The front of a toy bank's body closes the coin space below the robot's mouth. Measure across from the middle and up from the table. The side walls stand 60 mm apart, each with slots 9.5 x 3.1 mm at heights 43 and 72.5; the right one also has a hole at 57.75 for a 2.3 x 7 mm tapping screw through its 3 mm thickness. The floor's top lies at 31.5, with slots 9.5 x 3.1 mm at 18 either side. The head shuts down to 84.5, and its lip, 31 mm wide with 2.2 mm corner radii, hangs to 79.2 in the plane of this panel and lifts away at each bite. Up to 8 N of coins lie behind it on the floor. Pupils fit it by hand, without glue, in 20,000 banks a year.

The 3.1 mm slots call for a 3 mm sheet, so this is plywood, cut by laser in one pass.

Six tenons, 9.6 mm wide, go into the 9.5 mm slots. Two L-shaped cuts, 0.3 mm wide, free the cheeks of each tenon, so they spring in under hand pressure and hold without glue.

The lip needs a notch in the top edge. It is 31.8 mm wide and goes down to 78.8, which leaves 0.4 mm at the sides and below, so the head can't jam there as it shuts.

The wall takes 3 mm of the 7 mm screw and leaves 4 mm to bite. A slot 1.6 mm wide and 4.7 mm deep, cut in from the edge, receives it without drilling into the sheet's edge. Both edges have this slot, so the panel fits either way round.

The part in CadQuery (millimetres):

```python
"""Chest, lying flat: x runs across from the middle, and y up from the table."""

import cadquery as cq


def pair(x, y):
    """A point and its mirror image."""
    return [(-x, y), (x, y)]


PLY = 3
GRIP = 0.1  # each tenon is this much wider than its slot
LEAD_IN = 0.4
TENON, TENON_WEB = 9.5, 4.5  # width, and the distance between the middles of the two relief cuts
RELIEF, RELIEF_DEPTH, RELIEF_FOOT = 0.3, 2.8, 2.8
PILOT = 1.6
SCREW_SLOT_DEPTH = 4.7
INSIDE = 30  # half the width between the walls
Z_FLOOR = 31.5
Z_SEAM = 84.5
LIP_WIDTH, LIP_DEPTH, LIP_R, LIP_PLAY = 31, 5.3, 2.2, 0.4
CHEST_TENON_Z = (43, 72.5)
CHEST_SCREW_Z = sum(CHEST_TENON_Z) / 2
CHEST_TENON_X = 18
SIDES = (-1, 1)
LEFT = 90
DOWN = 180
RIGHT = 270


def edge_plane(place, facing):
    """A workplane on the panel's edge, with its y axis pointing outward."""
    return cq.Workplane("XY", origin=(*place, 0)).transformed(rotate=(0, 0, facing))


def tab(place, facing, width):
    """A tab of one thickness with led-in corners, standing on the local x axis."""
    half = width / 2
    return (
        edge_plane(place, facing)
        .polyline([
            (-half, 0), (half, 0), (half, PLY - LEAD_IN),
            (half - LEAD_IN, PLY), (LEAD_IN - half, PLY), (-half, PLY - LEAD_IN),
        ])
        .close()
        .extrude(PLY)
    )


def relief_cuts(place, facing, web, start, depth, foot):
    """Two cuts from start to depth inside the edge, which then turn outward."""
    legs = (
        edge_plane(place, facing)
        .pushPoints(pair(web / 2, (start - depth) / 2))
        .rect(RELIEF, start + depth + RELIEF)
        .extrude(PLY)
    )
    feet = (
        edge_plane(place, facing)
        .pushPoints(pair((web + foot) / 2, -depth))
        .rect(foot, RELIEF)
        .extrude(PLY)
    )
    return legs.union(feet)


def tenons(body, places, facing):
    """Tenons whose cheeks spring into their mortises."""
    for place in places:
        body = body.union(tab(place, facing, TENON + GRIP))
        body = body.cut(relief_cuts(place, facing, TENON_WEB, PLY, RELIEF_DEPTH, RELIEF_FOOT))
    return body


def edge_slot(place, facing, width, depth):
    """A slot in from the edge, with a flared mouth."""
    slot = edge_plane(place, facing).rect(width, 2 * depth).extrude(PLY)
    mouth = (
        edge_plane(place, facing)
        .polyline([*pair(width / 2, -LEAD_IN), *pair(width / 2 + LEAD_IN, 0)[::-1]])
        .close()
        .extrude(PLY)
    )
    return slot.union(mouth)


def screw_slot(body, place, facing):
    """A corner screw bites its flanks."""
    return body.cut(edge_slot(place, facing, PILOT, SCREW_SLOT_DEPTH))


def panel(x0, x1, y0, y1):
    return (
        cq.Workplane("XY", origin=(x0, y0, 0))
        .box(x1 - x0, y1 - y0, PLY, centered=False)
    )


half, bottom = LIP_WIDTH / 2 + LIP_PLAY, Z_SEAM - LIP_DEPTH - LIP_PLAY
part = (
    panel(-INSIDE, INSIDE, Z_FLOOR, Z_SEAM)
    .cut(panel(-half, half, bottom, Z_SEAM))
    .edges("|Z")
    .edges(cq.selectors.BoxSelector((-half - 1, bottom - 1, -1), (half + 1, Z_SEAM + 1, PLY + 1)))
    .fillet(LIP_R + LIP_PLAY)
)
part = tenons(part, pair(CHEST_TENON_X, Z_FLOOR), DOWN)
for side, facing in zip(SIDES, (LEFT, RIGHT)):
    part = tenons(part, [(side * INSIDE, z) for z in CHEST_TENON_Z], facing)
    part = screw_slot(part, (side * INSIDE, CHEST_SCREW_Z), facing)

result = part
```
